- Protective cap for a motor's data outlet, worn in transport and until the cable is plugged in.
- Covers a metal collar that stands 9.5 mm out of a flat wall (datum): 21.6 mm wide, 26.6 mm high, corner radii 2.6 mm above and 7 mm below. These are its sizes at the wall; it narrows by 1° on each side toward its end.
- The wall leans back by 0.75° toward the top; distances from it count from its lower edge.
- A groove runs round the collar, 2 mm wide and 0.6 mm deep, its middle 3 mm from the wall.
- Must stay on when the motor is handled, and come off with two fingers.
- Keeps out dust and splashes.
- One a motor, 20,000 a year; thrown away or kept by the fitter.

Stretch does all the work here, so the cap is a single moulding in TPE. Its bore is 0.2 mm smaller than the collar on each side and grips it all round, which also keeps out splashes.

Friction alone could work loose in transport. A bead inside, 3 mm from the rim, drops into the collar's groove. It stands 0.3 mm proud of the bore, 0.5 mm in all with the grip, so it does not touch the floor of the 0.6 mm groove. It is low and sloped on both sides, and strips off the mould's core without a collapsing tool.

The walls are 1.7 mm thick and the end 1.5 mm. The cap is 11 mm long, so when its end meets the collar, its rim all but touches the wall below; above, where the wall leans back, a gap of 0.4 mm stays. The grip on the collar keeps out splashes, not the rim. Rounded ears stand 1.9 mm out on both sides for the fingers.

The part in FreeCAD (millimetres):

```python
"""Module cap. Open toward -z, with a bead inside; the ears are for the fingers."""

import math
import FreeCAD as App
import Part
from FreeCAD import Vector

DRAFT = 1
MOUTH_W = 21.6
MOUTH_H = 26.6
CAP_WALL, CAP_L, CAP_GRIP, CAP_BEAD = 1.5, 11, 0.2, 0.3
EAR_D, EAR_OUT = 26, 1.9


def lean(length, angle=DRAFT):
    return abs(length) * math.tan(math.radians(angle))


def outline(points, z=0, inset=0):
    """A rounded rectangle at height z, from its corners (x, y, radius), counterclockwise from +x +y."""
    arcs = []
    for i, (x, y, radius) in enumerate(points):
        i_x, i_y = ((1, 1), (-1, 1), (-1, -1), (1, -1))[i]
        center = Vector(x - i_x * radius, y - i_y * radius, z)
        arcs.append(Part.makeCircle(radius - inset, center, Vector(0, 0, 1), 90 * i, 90 * (i + 1)))
    edges = []
    for arc, following in zip(arcs, arcs[1:] + arcs[:1]):
        start = arc.valueAt(arc.LastParameter)
        end = following.valueAt(following.FirstParameter)
        edges += [arc, Part.makeLine(start, end)]
    return Part.Wire(edges)


def tapered(points, start, end, angle=DRAFT):
    """A flat outline drawn from one height to another, narrowing by its draft."""
    return Part.makeLoft([outline(points, start), outline(points, end, lean(end - start, angle))], True, True)


def pin(d, start, end, angle=2, x=0, y=0):
    """A drafted boss or core pin, d across at its start."""
    return Part.makeCone(d / 2, d / 2 - lean(end - start, angle), end - start, Vector(x, y, start))


def rounded_box(width, length, radius, x=0, y=0):
    return [(x + i * width / 2, y + j * length / 2, radius) for i, j in ((1, 1), (-1, 1), (-1, -1), (1, -1))]


def mouth_corners(grow):
    w, h = MOUTH_W / 2 + grow, MOUTH_H / 2 + grow
    return [(w, h, 2.6 + grow), (-w, h, 2.6 + grow), (-w, -h, 7 + grow), (w, -h, 7 + grow)]


bead = [outline(mouth_corners(-CAP_GRIP - lean(z) - proud), z) for z, proud in ((0, 0), (2, 0), (3, CAP_BEAD), (4, 0), (CAP_L - CAP_WALL, 0))]

part = tapered(mouth_corners(CAP_WALL), 0, CAP_L)
part = part.makeFillet(1, [e for e in part.Edges if e.CenterOfMass.z > CAP_L - 0.01])

# The seam of each ear lies inside the cap
ear = pin(EAR_D, 0, CAP_L - 0.5, x=-(MOUTH_W / 2 + CAP_WALL + EAR_OUT - EAR_D / 2), y=-1)
part = part.multiFuse([ear, ear.mirror(Vector(0, 0, 0), Vector(1, 0, 0))]).removeSplitter()

part = part.cut(Part.makeLoft(bead, True, True))
part = part.cut(tapered(rounded_box(4, 7, 0.8, 0, -2), CAP_L, CAP_L - 0.3, 20))

result = part.removeSplitter()
Part.show(result)
```
